Needed: 10,000 a year of a former for the coil of a small 24 V brake. It is wound on its own, then dropped into a steel body and potted.

- Winding: 1,120 turns of 0.236 mm enamelled wire, about 0.26 mm over the enamel.
- Groove in the body: 29 inside, 40.5 outside, 20 mm deep. Nothing may stand above the pole face.
- A 5.8 mm wide slot runs from the groove out through the body's outer wall, over the full groove depth.
- Outside that wall, beyond radius 22.75, is an open lead way; the motor's housing begins at radius 26.4.
- Two leads of 1 mm outside diameter must be joined to the winding there and leave rearward, away from the pole face. The joints are potted.
- The wire from the innermost layer must get out without rubbing on the layers above.
- Coil up to 120 °C.

Winding space decides the walls. In closest packing the wire needs 1,120 × 0.26² × 0.866 = 66 mm². With thin walls the room is 17.3 mm long and 4.4 mm deep, about 76 mm². PPS-GF40 fills such walls and stays stiff at 120 °C, also under winding tension.

The spool is 19.6 mm long, so it ends 0.4 mm below the pole face, and has 0.15 mm of play to the groove at its closest. The core leaves the bore with 0.6° of draft. Two slides form the winding room, so the flanges lean by 0.08 mm.

The rear flange runs out through the slot as a tongue 0.85 mm thick. At its end, in the lead way, a block reaches 2.5 mm rearward with two 1.3 mm holes, 2.2 mm apart. Wire and lead are joined in each hole and potted, which also relieves the strain. A 1.2 mm groove in the thicker rear flange brings the start wire out beneath the winding.

The part in CadQuery (millimetres):

```python
"""Brake bobbin. z = 0 lies on the groove's floor, and z points to the pole face. The rear flange runs out along y to a terminal, in whose holes the winding is spliced to its leads and potted; the start wire lies in a groove."""

import math
import cadquery as cq


def slope(depth, angle):
    return depth * math.tan(math.radians(angle))


GROOVE_IN_D = 29
GROOVE_OUT_D = 40.5
BOBBIN_WALL, BOBBIN_FOOT_T, BOBBIN_L, BOBBIN_PLAY, FLANGE_LEAN = 0.85, 1.3, 19.6, 0.15, 0.08
TERMINAL_AT, TERMINAL_W, TERMINAL_T, TERMINAL_H = 24.4, 5.2, 3, 2.5
SPLICE_D, SPLICE_SPAN, START_GROOVE_W = 1.3, 2.2, 1.2

BOBBIN_IN_R, BOBBIN_OUT_R = GROOVE_IN_D / 2 + BOBBIN_PLAY, GROOVE_OUT_D / 2 - BOBBIN_PLAY
BOBBIN_LEAN = slope(BOBBIN_L, 0.6)
WINDING_R = BOBBIN_IN_R + BOBBIN_LEAN + BOBBIN_WALL
WINDING_FROM, WINDING_TO = BOBBIN_FOOT_T + FLANGE_LEAN, BOBBIN_L - BOBBIN_WALL - FLANGE_LEAN
SPLICES = [(side * SPLICE_SPAN / 2, TERMINAL_AT) for side in (1, -1)]


def splice_holes():
    return (
        cq.Workplane("XY")
        .workplane(offset=BOBBIN_WALL)
        .pushPoints(SPLICES)
        .circle(SPLICE_D / 2)
        .extrude(-BOBBIN_WALL - TERMINAL_H, taper=-0.5)
    )


w, tip = BOBBIN_WALL, TERMINAL_AT + TERMINAL_T / 2
bobbin = (
    cq.Workplane("XZ")
    .polyline([(BOBBIN_IN_R + BOBBIN_LEAN, 0), (BOBBIN_OUT_R, 0), (BOBBIN_OUT_R, BOBBIN_FOOT_T), (WINDING_R, WINDING_FROM), (WINDING_R, WINDING_TO),
               (BOBBIN_OUT_R, BOBBIN_L - w), (BOBBIN_OUT_R, BOBBIN_L), (BOBBIN_IN_R, BOBBIN_L)])
    .close()
    .revolve(360, (0, 0, 0), (0, 1, 0))
)

root = BOBBIN_OUT_R - 1
root_x = (TERMINAL_W + 0.2) / 2
tip_x = root_x - slope(tip - root, 1)
tongue = (
    cq.Workplane("XY")
    .polyline([(-root_x, root), (root_x, root), (tip_x, tip), (-tip_x, tip)])
    .close()
    .extrude(w)
)
terminal = (
    cq.Workplane("XY")
    .center(0, TERMINAL_AT)
    .rect(TERMINAL_W - 0.1, TERMINAL_T)
    .extrude(-TERMINAL_H, taper=1)
)
start_groove = (
    cq.Workplane("XY")
    .box(START_GROOVE_W, BOBBIN_OUT_R, w, centered=(True, False, False))
    .translate((0, WINDING_R, w))
)

result = bobbin.union(tongue).union(terminal).cut(start_groove).cut(splice_holes())
```
